Two rails run from front to rear under the worktop of a mobile bar and hold it down. They also carry a bearer plate that lies between them and supports the tap. Please design one rail to serve in both places.

Datum is the rail's mid-length, with rear positive. The ends are pressed over 27.06 mm square plugs, 30 mm long, on two 30 mm frame members whose faces are 584 mm apart. The worktop rests on the rail and has two M4 studs, 8 mm long, pointing down at -230 and +140 mm on the centre line; each has a 5.5 mm weld flange, 1 mm thick. Their nuts and 12 mm washers can only be put on from below.

The bearer's end lip lies against one side face, right or left depending on the rail, with 4 mm rivets at mid-height at 0 and +74 mm. Ice and tap together press down with at most 150 N.

The rail is 30 x 30 x 1.5 mm tube in 6063-T6, whose 27 mm bore grips the plugs with 0.06 mm of interference. It is sawn to 584 mm, drilled and anodised.

An 8 mm stud can't reach through a 30 mm tube, so the nut must sit inside, under the top wall. There the wall, a 1 mm washer and a 5 mm nut take up 7.5 mm. The top wall has 7 mm holes that clear the weld flanges. Opposite each, an 18 mm hole in the bottom wall lets in washer, nut and socket.

Both side walls have 4.1 mm rivet holes at 0 and +74 mm, so either rail can take the bearer.

The section at +140 mm is weakest, as it loses metal above and below: about 906 mm³ remains. With 150 N there, the moment is 150 x 152 x 432 / 584 = 16.9 N·m and the stress 19 MPa, which leaves ample reserve.

The part in CadQuery (millimetres):

```python
"""Top cross rail. It lies along x, with its rear end at +x, so BACK and FRONT are here its left and right walls."""

import cadquery as cq

RIVET_D = 4
RIVET_PLAY = 0.1
RIVET_HOLE = RIVET_D + RIVET_PLAY
DEPTH = 650
TUBE, TUBE_R = 30, 1
TUBE_WALL = 1.5
FRAME_Y = DEPTH / 2 - 3  # outer faces
INNER_Y = FRAME_Y - TUBE
CROSS_RAIL_L = 2 * INNER_Y
TOP_STUDS_Y = (-230, 140)
NUT_ROOM, STUD_ROOM = 18, 7  # holes that clear the washers and the flanges of the weld studs
BEARER_RIVETS_Y = (0, 74)


def row(places):
    return [(x, 0) for x in places]


tube = (
    cq.Workplane("XY")
    .box(CROSS_RAIL_L, TUBE, TUBE)
    .edges("|X")
    .fillet(TUBE_R)
    .cut(cq.Workplane("XY").box(CROSS_RAIL_L, TUBE - 2 * TUBE_WALL, TUBE - 2 * TUBE_WALL))
)

stud_holes = (
    cq.Workplane("XY", origin=(0, 0, TUBE / 2))
    .pushPoints(row(TOP_STUDS_Y))
    .circle(STUD_ROOM / 2)
    .extrude(-2 * TUBE_WALL)
)
nut_holes = (
    cq.Workplane("XY", origin=(0, 0, -TUBE / 2))
    .pushPoints(row(TOP_STUDS_Y))
    .circle(NUT_ROOM / 2)
    .extrude(2 * TUBE_WALL)
)
rivet_holes = (
    cq.Workplane("XZ")
    .pushPoints(row(BEARER_RIVETS_Y))
    .circle(RIVET_HOLE / 2)
    .extrude(TUBE, both=True)
)

result = tube.cut(stud_holes).cut(nut_holes).cut(rivet_holes)
```
